Two successive reductions in a toy's gear train are to use the same double gear, each copy turning freely on a fixed 1 mm steel pin between two shoulders 3.5 mm apart. Measured from the first shoulder, the driving gear (12 teeth, profile shift +0.2, axis 6.23 mm away) covers the space up to 1.65 mm, and the driven gear lies between 1.85 and 3.25 mm; it has 30 teeth at 6.23 mm in one place and 42 at 8.03 mm in the other, both shifted by -0.2. All teeth are module 0.3 at 20 degrees, the steps are 2.5 to 1 in and then 2.5 or 3.5 to 1 out, speeds reach 7,900 rpm, and the heaviest tooth load is 2.1 N at stall. Yearly need: 400,000.

The ratios leave one answer for both places: a 30-tooth wheel and a 12-tooth pinion on one body. Using it twice saves a mould and a chance of mixing parts up.

The wheel is 1.3 mm wide. The pinion runs on to 3.2 mm, leaving 1.9 mm of free teeth for the driven gear and 0.15 mm of play at each shoulder. Wheel and pinion are shifted by -0.2 and +0.2 to suit their mates, which thickens the small pinion's roots.

Acetal slides well on a steel pin. At 2.1 N over 1.3 mm of tooth, with a form factor of about 0.25, root stress is 2.1/(1.3 x 0.3 x 0.25), some 22 MPa, about a third of its strength.

The bore is 1.12 mm, a free fit on the pin, with lead-ins for assembly. Because wheel and pinion step down in one direction, both rows of teeth lie in the same mould half and stay true to each other.

The part in CadQuery (millimetres):

```python
"""Cluster gear."""

from math import acos, cos, degrees, radians, sin, tan
import cadquery as cq

MODULE, PRESSURE_ANGLE, SHIFT, BACKLASH, DEDENDUM = 0.3, 20, 0.2, 0.11, 1.45
PINION_TEETH = 12
WHEEL_TEETH = 30
WHEEL_W = 1.3
CLUSTER_W = 3.2
PIN_D = 1
PIN_PLAY = 0.12


def polar(r, angle):
    return r * cos(radians(angle)), r * sin(radians(angle))


def toothed(teeth, shift):
    """A spur gear's outline, with a tooth on +X."""
    pitch, angle = MODULE * teeth / 2, radians(PRESSURE_ANGLE)
    base, root, tip = pitch * cos(angle), pitch - MODULE * (DEDENDUM - shift), pitch + MODULE * (1 + shift)
    thick = MODULE * (radians(90) + 2 * shift * tan(angle)) - BACKLASH / 2

    def half(r):
        roll = acos(min(base / r, 1))
        return degrees(thick / (2 * pitch) + tan(angle) - angle - tan(roll) + roll)

    mid = pitch + MODULE * shift
    outline = cq.Workplane("XY").moveTo(*polar(root, -half(root)))
    for k in range(teeth):
        at, step = 360 * k / teeth, 360 / teeth
        outline = (
            outline.threePointArc(polar(mid, at - half(mid)), polar(tip, at - half(tip)))
            .lineTo(*polar(tip, at + half(tip)))
            .threePointArc(polar(mid, at + half(mid)), polar(root, at + half(root)))
        )
        if k < teeth - 1:
            outline = outline.lineTo(*polar(root, at + step - half(root)))
    return outline.close()


def bore(d, z0, z1, lead=0.15):
    """A hole with a lead-in at both ends."""
    return (
        cq.Workplane("XZ")
        .polyline([(0, z0), (d / 2 + lead, z0), (d / 2, z0 + lead), (d / 2, z1 - lead), (d / 2 + lead, z1), (0, z1)])
        .close()
        .revolve(360, (0, 0, 0), (0, 1, 0))
    )


result = (
    toothed(WHEEL_TEETH, -SHIFT)
    .extrude(WHEEL_W)
    .union(toothed(PINION_TEETH, SHIFT).extrude(CLUSTER_W))
    .cut(bore(PIN_D + PIN_PLAY, 0, CLUSTER_W))
)
```
